Design the housing that holds a vertical ball screw's thrust bearings and its motor. Datum: the screw's axis; zero height is where the rising nut block stops against the housing.

- Bearing pair: 17 outside, 12 high, from height 2. An M20 x 1 ring, 9 high, clamps it from above; its nose is 16.6 across and 4.5 long.
- Coupling: 16 x 16, from 23.5; clamped with a key from behind.
- Motor face at 42: pilot 22 x 2, M3 threads on a 31 square.
- Column wall 19 in front: M3 threads 24.5 either side at 16 and 36, one reamed 4 mm hole at 31.
- At the stop, the nut block's heel, 23 wide, rises to 20; its back is 14 in front of the axis.
- Cavity: 60 wide, open to 21.5 behind.

Thrust 1,300 N at stall. It must swing a few milliradians for alignment and come out rearward. 120 a year.

Bearings and motor must share one axis, so the 17 mm seat, the M20 x 1 thread and the 22 mm motor pilot are bored in one holding, together with the mounting face. The block is 6061-T6, 42 x 38 x 42 mm.

The bearings rest on a 2 mm lip with a 14 mm throat. The pilot bore runs down to the coupling's foot, and a window at the rear admits the key.

Ears 56 mm wide and 5.5 mm thick take four M3 screws from behind. Their 3.4 mm holes allow the swing. A single 4 mm dowel, in line with the screw, carries the thrust without turning the block: 1,300 N over 4 x 5 mm is 65 MPa on the aluminium.

The lower 11 mm is cut away outside the middle 24 mm, which makes room for the motor screws' heads. A bay 25 mm wide and 6 mm deep in the front lets the nut block's heel rise past.

CAD program (build123d, mm):

```python
"""Bearing block. Carries both thrust bearings and the motor on one bored axis. Its ears are screwed from the rear, so the drive comes out that way."""

from build123d import *

UP = (0, 0, 1)
FRONT = (0, -1, 0)
SIDES = (-1, 1)
HANGING = (Align.CENTER, Align.CENTER, Align.MAX)
CLEARANCE = {2: 2.4, 3: 3.4, 4: 4.5, 5: 5.5, 6: 6.6}
LEAD_IN = 0.3
PIN_PRESS = 0.02  # holes for pressed m6 pins are reamed so much under size
STROKE = 38
OVERRUN = 1
COLUMN_D = 58
FACE_Y = -COLUMN_D / 2
WALL_Y = -15
WAY_Z = 91.5
SPINE_T = 5.5
NUT_SCREW_Z = -23
KEY_DEPTH = 1
SCREW_Y = 4
DRIVE_END_D = 4.5
NUT_BLOCK_W = 23
NUT_BLOCK_H = 13
HEEL_T, HEEL_H, NUT_SCREW_RISE, HEEL_GAP = 14.5, 33, 15.5, 1  # the nut block's heel: thickness, height, height of its screws, and the gap at its back and sides
BUFFER_PROUD = 0.5
SLOT_R = 3
BEARING_D = 17
BEARING_W = 6
BLOCK_W, BLOCK_H, BLOCK_LIP, BLOCK_THROAT, SEAT_MOUTH = 42, 42, 2, 14, 0.5
BLOCK_REBATE_X, BLOCK_REBATE, BLOCK_WINDOW, BLOCK_WINDOW_R = 12, 11, 16, 3.5
EARS_W, EAR_T, BLOCK_HOLE_X, BLOCK_SCREW_ZS = 56, 5.5, 24.5, (16, 36)
DOWEL_Z = 31
DOWEL_D = 4
DOWEL_DEPTH = 5.5
RING_D = 20
RING_PITCH = 1
RING_H = 9
COUPLING_L = 16
MOTOR_HOLES = 31
PILOT_D = 22
HARD_STOP = STROKE / 2 + OVERRUN + BUFFER_PROUD
NUT_BLOCK_Z = WAY_Z + NUT_SCREW_Z - NUT_SCREW_RISE
NUT_BLOCK_NOSE = FACE_Y + SPINE_T - KEY_DEPTH - SCREW_Y
HEEL_BACK = NUT_BLOCK_NOSE + HEEL_T
SLOT_TOP = NUT_BLOCK_Z + HEEL_H + HARD_STOP + HEEL_GAP
BLOCK_Z = NUT_BLOCK_Z + NUT_BLOCK_H + HARD_STOP
BLOCK_FACE = WALL_Y - SCREW_Y
BEARING_Z = BLOCK_Z + BLOCK_LIP
RING_Z = BEARING_Z + 2 * BEARING_W
COUPLING_Z = RING_Z + RING_H + 0.5
PILOT_FLOOR = COUPLING_Z - BLOCK_Z
RING_CORE_FLOOR = RING_Z - BLOCK_Z + SEAT_MOUTH
RING_TAP_FLOOR = RING_CORE_FLOOR + 1.5 * RING_PITCH


def rect(u0, u1, v0, v1, r=0):
    return [(u0, v0, r), (u1, v0, r), (u1, v1, r), (u0, v1, r)]


def centred(w, h, r=0, at=(0, 0)):
    return rect(at[0] - w / 2, at[0] + w / 2, at[1] - h / 2, at[1] + h / 2, r)


def mirrored(corners):
    return [(-u, *rest) for u, *rest in reversed(corners)]


BLOCK_OUTLINE = rect(-BLOCK_W / 2, BLOCK_W / 2, BLOCK_FACE, -BLOCK_FACE)
BLOCK_EARS = rect(-EARS_W / 2, EARS_W / 2, BLOCK_FACE, BLOCK_FACE + EAR_T)
BLOCK_ACCESS = centred(BLOCK_WINDOW, BLOCK_WINDOW - 1, BLOCK_WINDOW_R, (0, PILOT_FLOOR + COUPLING_L / 2))
HEEL_BAY = rect(-NUT_BLOCK_W / 2 - HEEL_GAP, NUT_BLOCK_W / 2 + HEEL_GAP, -2 * BLOCK_WINDOW_R, SLOT_TOP - BLOCK_Z + SLOT_R, BLOCK_WINDOW_R)
BLOCK_HOLES = [(s * BLOCK_HOLE_X, BLOCK_FACE, z) for z in BLOCK_SCREW_ZS for s in SIDES]
BLOCK_DOWEL = (0, BLOCK_FACE, DOWEL_Z)
MOTOR_SCREWS = [(i * MOTOR_HOLES / 2, j * MOTOR_HOLES / 2) for i in SIDES for j in SIDES]


def across_y(y):
    """Sketch plane with u = x and v = z; it extrudes to the front."""
    return Plane.XZ.offset(-y)


def sketch(corners, plane=Plane.XY):
    with BuildSketch(plane) as shape:
        Polygon(*[corner[:2] for corner in corners], align=None)
        for u, v, *radius in corners:
            if any(radius):
                fillet(shape.vertices().sort_by_distance((u, v, 0))[0], radius[0])
    return shape.sketch


def facing(point, out):
    """A place at point whose +z looks along out."""
    return Plane(origin=point, z_dir=out).location


def mouths(points, out):
    return Locations(*[facing(point, out) for point in points])


def drill_holes(points, out, d, depth):
    with mouths(points, out):
        Hole(d / 2, depth)


def fit_holes(points, out, d, depth):
    """Reamed or bored holes with a lead-in."""
    with mouths(points, out):
        Hole(d / 2, depth)
        Cone(d / 2, d / 2 + LEAD_IN, LEAD_IN, align=HANGING, mode=Mode.SUBTRACT)


with BuildPart() as block:
    extrude(sketch(BLOCK_OUTLINE), BLOCK_H)
    extrude(sketch(BLOCK_EARS), BLOCK_H)
    top = [(0, 0, BLOCK_H)]
    fit_holes(top, UP, PILOT_D, BLOCK_H - PILOT_FLOOR)
    drill_holes(top, UP, RING_D, BLOCK_H - RING_TAP_FLOOR)
    drill_holes(top, UP, RING_D - RING_PITCH, BLOCK_H - RING_CORE_FLOOR)
    fit_holes([(0, 0, RING_CORE_FLOOR)], UP, BEARING_D, RING_CORE_FLOOR - BLOCK_LIP)
    drill_holes(top, UP, BLOCK_THROAT, BLOCK_H)
    # Rebates for the heads of the motor screws, bay for the nut block's heel, window for the coupling's key
    rebate = rect(BLOCK_REBATE_X, EARS_W / 2, BLOCK_FACE, -BLOCK_FACE)
    for corners in (rebate, mirrored(rebate)):
        extrude(sketch(corners), BLOCK_REBATE, mode=Mode.SUBTRACT)
    extrude(sketch(HEEL_BAY, across_y(HEEL_BACK + HEEL_GAP)), HEEL_BACK + HEEL_GAP - BLOCK_FACE, mode=Mode.SUBTRACT)
    extrude(sketch(BLOCK_ACCESS, across_y(-BLOCK_FACE)), -BLOCK_FACE - DRIVE_END_D, mode=Mode.SUBTRACT)
    drill_holes([(x, y, BLOCK_H) for x, y in MOTOR_SCREWS], UP, CLEARANCE[3], BLOCK_H)
    drill_holes(BLOCK_HOLES, FRONT, CLEARANCE[3], EAR_T)
    fit_holes([BLOCK_DOWEL], FRONT, DOWEL_D - PIN_PRESS, DOWEL_DEPTH)

result = block.part
```
